- The rearmost sheet of a two-phase stepper's stator stack. It carries the flux of eight poles to a rotor with 50 teeth, 25.88 mm across, with 0.06 mm of air a side.
- The poles of the two phases alternate and must lead the rotor by a quarter tooth from one to the next.
- The sheet in front locks into this one with eight pegs, 1.5 mm across and 0.25 high, at (±11.5, ±19) and (±19, ±11.5) from the axis.
- An end cap and a coil insulator lie flat on its rear face, so nothing may stand out there.
- Each pole's coil is 2.7 mm deep radially, with 0.84 mm of insulation inside and outside it.
- The cap centres on the sheet's corners with a 50 mm register.
- Four M3 screws pass on a 31 mm square. The motor's frame is 42.3 mm square.
- One a motor, 6,000 a year.

Eight poles at 45° span 45 / 7.2 = 6.25 rotor teeth, so each pole is a quarter tooth off its neighbour without further effort. Six teeth fit on each pole, cut by gaps 1 mm wide and 0.6 deep round a 26 mm bore.

The slots run from 14.6 to 19 mm from the axis, the 4.4 mm that coil and insulation need. That leaves a yoke of 2.15 mm. The poles are 3.8 mm wide. The rotor's magnet lies along the shaft: it drives flux the same way through all the poles of a sheet, and the flux returns through the other half of the stack. The coils strengthen it in some poles and weaken it in others. With both phases on, like poles stand in pairs, and at most the strong pairs carry all the flux and the weak ones none. Half of a strong pair's flux then goes straight along the stack, and the other half, one pole's worth, spreads round the yoke to both sides. So the yoke carries half a pole's flux and needs 3.8 / 2 = 1.9 mm; at 1.6 T in the poles it has 1.6 x 1.9 / 2.15 = 1.4 T. With one phase on it carries less. The frame and the coils leave no room for a wider yoke, so the holding torque with both phases on must be measured on the first wound stack.

The sheet is stamped in 0.5 mm electrical steel. The peg holes go right through at 1.48 mm, so the neighbour's pegs press in by 0.02 and the rear face stays flat. The corners lie on 49.99 mm, ground in the stack to fit the cap. The screw holes are 3.4 mm.

The model, in CadQuery:

```python
"""Stator end lamination."""

import math
import cadquery as cq

FRAME = 42.3  # over the stack; the caps' draft brings it to 42 at the flange
HOLE_SQUARE = 31  # NEMA 17 mounting holes, M3, which the tie screws share
TIE_HOLE = 3.4
SHEET = 0.5
REGISTER_D = 50  # in the caps' lips
STACK_CORNER_D = REGISTER_D - 0.01  # ground true to the bore
STACK_CORNER_FILLET = 3
STATOR_BORE = 26
ROTOR_TEETH = 50
TOOTH_PITCH = 360 / ROTOR_TEETH
TOOTH_GAP = 1
STATOR_TOOTH_DEPTH = 0.6
POLES = 8
POLE_PITCH = 360 / POLES
POLE_TEETH = 6
POLE_WIDTH = 3.8
SHOE_BACK = 14.6  # from the axis
SLOT_BOTTOM = 19  # from the axis
SLOT_MOUTH = 1.4
PEG_D = 1.5  # half-sheared interlocks
PEG_GRIP = 0.02  # interference of a peg in its pit
STATOR_PEG = (11.5, 19)
TIE_PLACES = [(sx * HOLE_SQUARE / 2, sy * HOLE_SQUARE / 2) for sx, sy in ((-1, 1), (1, -1), (1, 1), (-1, -1))]
STATOR_PEGS = [(sx * a, sy * b) for a, b in (STATOR_PEG, STATOR_PEG[::-1]) for sx in (1, -1) for sy in (1, -1)]
STATOR_GAP_ANGLES = [pole * POLE_PITCH + (k - (POLE_TEETH - 2) / 2) * TOOTH_PITCH for pole in range(POLES) for k in range(POLE_TEETH - 1)]


def polar(radius, angle):
    return radius * math.cos(math.radians(angle)), radius * math.sin(math.radians(angle))


def turned(points, angle):
    return [polar(math.hypot(x, y), math.degrees(math.atan2(y, x)) + angle) for x, y in points]


def slot_points(mouth=SLOT_MOUTH, throat=STATOR_BORE / 2 - 1):
    """A winding slot that lies along +x between two poles, with its mouth running in to throat."""
    half = math.radians(POLE_PITCH / 2)
    side = POLE_WIDTH / 2
    lip = (SHOE_BACK - mouth / 2 * math.sin(half)) / math.cos(half)
    flank = [(throat, -mouth / 2), (lip, -mouth / 2), *turned([(SHOE_BACK, side), (SLOT_BOTTOM, side)], -POLE_PITCH / 2)]
    return [*flank, (SLOT_BOTTOM / math.cos(half), 0), *[(x, -y) for x, y in reversed(flank)]]


sheet = (
    cq.Workplane("XY")
    .rect(FRAME, FRAME)
    .extrude(SHEET)
    .intersect(cq.Workplane("XY").circle(STACK_CORNER_D / 2).extrude(SHEET))
    .edges("|Z")
    .fillet(STACK_CORNER_FILLET)
    .pushPoints([(0, 0)])
    .circle(STATOR_BORE / 2)
    .cutBlind(SHEET)
)

for pole in range(POLES):
    sheet = sheet.polyline(turned(slot_points(), (pole + 0.5) * POLE_PITCH)).close().cutBlind(SHEET)

result = (
    sheet.pushPoints([cq.Location(cq.Vector(*polar(STATOR_BORE / 2, a), 0), cq.Vector(0, 0, 1), a) for a in STATOR_GAP_ANGLES])
    .rect(2 * STATOR_TOOTH_DEPTH, TOOTH_GAP)
    .cutBlind(SHEET)
    .pushPoints(TIE_PLACES)
    .circle(TIE_HOLE / 2)
    .cutBlind(SHEET)
    .pushPoints(STATOR_PEGS)
    .circle((PEG_D - PEG_GRIP) / 2)
    .cutBlind(SHEET)
)
```
